Design the cap that keeps water out of the charging socket on an e-bike's battery. The rider opens it by hand to plug in the charger, and it must stay attached to the case.

Heights are from the floor of the recess round the socket, positions from the socket's axis.

- Socket: flange 13.8 mm across, its face at height 2 mm; bore 6.3 mm, 10 mm deep. A contact pin 2.5 mm thick stands in the bore, its tip 1 mm below the face.
- A rim 1.8 mm high surrounds the socket, 15.2 mm inside and 17.8 mm outside at its top.
- For attachment there is a 3 mm hole, 13.5 mm below the axis, through the 2.5 mm PC-ABS wall. It runs 7 degrees off the socket's direction and must end up watertight.
- The recess leaves 11 mm to either side and 13 mm above.
- Opened, the cap swings through 150 degrees.
- Rain, spray and hosing, IP65.
- Yearly need: 30,000.

Two holes need sealing, the socket's bore and the one for attachment, and one piece of pressed silicone does both. It is soft enough for bead and barb to strip out of the mould without slides.

The plug is a tube of 6.2 mm, a running fit in the 6.3 mm bore. A bead 6.9 mm across does the sealing, squeezed 0.3 mm all round. The tube's 3.8 mm bore clears the contact pin.

The stud's neck is 3.5 mm thick in the 3 mm hole, a squeeze of 0.25 mm a side. The hole's lean shifts it only 1.25 x tan 7° = 0.15 mm at either face, so the neck stays tight. A 4.6 mm barb holds behind the wall, and its tip narrows to 2.4 mm to find the hole.

A 16 mm disc covers the gap between socket and rim. Its tab reaches 1 mm past the rim, so a fingernail gets under it. The tether is 1.5 mm thick and free over 3.1 mm. Folded 150 degrees, its skin stretches 0.75 x 2.6 / 3.1 = 63%, which silicone bears.

The model, in build123d:

```python
"""Socket cap."""

from build123d import *

DOWN = (Align.CENTER, Align.CENTER, Align.MAX)
WALL = 2.5
TETHER = 13.5

with BuildPart() as cap:
    with BuildSketch(Plane.XY.offset(2)):
        Circle(8)
        SlotCenterPoint((0, -3), (0, -TETHER), 5)  # tether, and a tab to lift it by
    extrude(amount=1.5)
    with Locations((0, 0, 2)):
        Cylinder(3.1, 4, align=DOWN)
        Cylinder(1.9, 4, align=DOWN, mode=Mode.SUBTRACT)
    Torus(2.85, 0.6)  # bead that seals in the socket's mouth
    with BuildSketch(Plane.XZ.offset(TETHER)):  # barbed stud, tight in the wall's hole
        Polygon((0, 2), (0, -WALL - 2), (1.2, -WALL - 2), (2.3, -WALL), (1.75, -WALL), (1.75, 0), (2.4, 0), (2.4, 2), align=None)
    revolve(axis=Axis((0, -TETHER, 0), (0, 0, 1)))

result = cap.part
```
